A fire camera rides above the nozzle of a firefighting robot. This is the middle section of its enclosure. Datum: centre of the underside at the rear end; x across, y up, z forward, in mm.

- End caps close it at z 0 and z 105. Each is 70 wide, reaches up to y 129, and has 4.5 holes in a 4 mm floor at x ±26, y 8 and y 120.
- The camera, 44 across, enters from the front on y 94 and reaches back to z 49. Its lead leaves at the rear.
- It stands on a 4 mm shelf with 4.5 holes at x 0, z 15 and z 91.
- A status display, 75.4 x 21.4 x 2, lies flush in the +x side, centred on y 93, z 53, with its lead at z 27. Below it, at y 7.5, z 45, goes a 4.2 x 10 thread-forming knob.
- Camera and caps weigh about 0.6 kg.
- Spray from all sides; the camera and display are sealed by themselves. Five a year.

With the camera sealed by itself, the case only has to hold things and keep off spray. I sinter it in white PA12: the pockets and screw holes cost no tooling, and the open ends let the powder out.

It is 66 mm wide, 127 high and 105 long, with 4 mm side walls. The floor is 14 mm thick, so 4.2 x 16 tapping screws through the shelf get 12 mm of grip in 13 mm holes. The corners are as thick, for the caps' screws at both ends.

The camera's top comes to y 116, higher than those corners allow, so a 36 mm wide channel along the middle of the roof goes up to y 122.

The display has a 2 mm recess of 76 x 22 mm with a 6 mm hole for its lead, and the knob a 3.4 mm pilot hole. The sides also have shallow triangular pockets, and the roof seven cross grooves.

CAD program (FreeCAD, mm):

```python
"""Camera case. z counts from the nozzle's tilt axis: the rear end lies at z 207, the front end at z 312."""

import FreeCAD as App
import Part
from FreeCAD import Vector

camera_x = 9
camera_w = 68
camera_h = 128
camera_back = 180
camera_front = 341
SIDES = (1, -1)  # left, right
LEFT = (1, 0, 0)
RIGHT = (-1, 0, 0)


def corners(a, b, origin=(0, 0)):
    return [(origin[0] + i * a, origin[1] + j * b) for i in (-1, 1) for j in (-1, 1)]


def block(x0, x1, y0, y1, z0, z1, r=0):
    """A box between the given bounds; r rounds its edges along z."""
    box = Part.makeBox(x1 - x0, y1 - y0, z1 - z0, Vector(x0, y0, z0))
    if r:
        box = box.makeFillet(r, [e for e in box.Edges if e.BoundBox.ZLength > 1])
    return box


def rod(d, start, along, length):
    return Part.makeCylinder(d / 2, length, Vector(*start), Vector(*along))


camera_screws = [(camera_x, 222), (camera_x, 298)]  # x from the nozzle's axis, z; in the case they lie on x 0
cap_len = 27
face_t = 2
case_back, case_front = camera_back + cap_len, camera_front - face_t - cap_len
camera_posts = corners(camera_w / 2 - 8, camera_h / 2 - 8, (0, camera_h / 2))
PILOT = 3.4  # for 4.2 tapping screws in PA12
display = (82, 104, 222, 298)
display_lead = (93, 234)  # y, z
camera_knob = (7.5, 252)  # y, z

half = camera_w / 2 - 1
case = block(-half, half, 0, camera_h - 1, case_back, case_front, r=6)
case = case.cut(block(4 - half, half - 4, 14, camera_h - 15, case_back, case_front, r=3))
case = case.cut(block(-18, 18, 14, camera_h - 6, case_back, case_front, r=3))

cuts = []
middle = (case_back + case_front) / 2
pockets = [
    [(12, middle - 34), (12, middle + 34), (58, middle)],
    [(26, middle - 42), (72, middle - 42), (72, middle - 8)],
    [(26, middle + 42), (72, middle + 42), (72, middle + 8)],
]
for side in SIDES:
    for pocket in pockets:
        points = [Vector(side * half - 1.5, y, z) for y, z in pocket]
        prism = Part.Face(Part.makePolygon(points + points[:1])).extrude(Vector(3, 0, 0))
        cuts.append(prism.makeFillet(2, [e for e in prism.Edges if e.BoundBox.XLength > 1]))
cuts.append(block(half - 2, half, *display))
cuts.append(rod(6, (0, *display_lead), LEFT, half))
cuts.append(rod(PILOT, (half, *camera_knob), RIGHT, 12))
for k in range(-3, 4):
    cuts.append(block(-22, 22, camera_h - 3, camera_h, middle + 12 * k - 3, middle + 12 * k + 3))
for z, way in ((case_back, 1), (case_front, -1)):
    for x, y in camera_posts:
        cuts.append(rod(PILOT, (x, y, z), (0, 0, way), 16))
for _, z in camera_screws:
    cuts.append(rod(PILOT, (0, 0, z), (0, 1, 0), 13))
for tool in cuts:
    case = case.cut(tool)

result = case.removeSplitter()
Part.show(result)
```
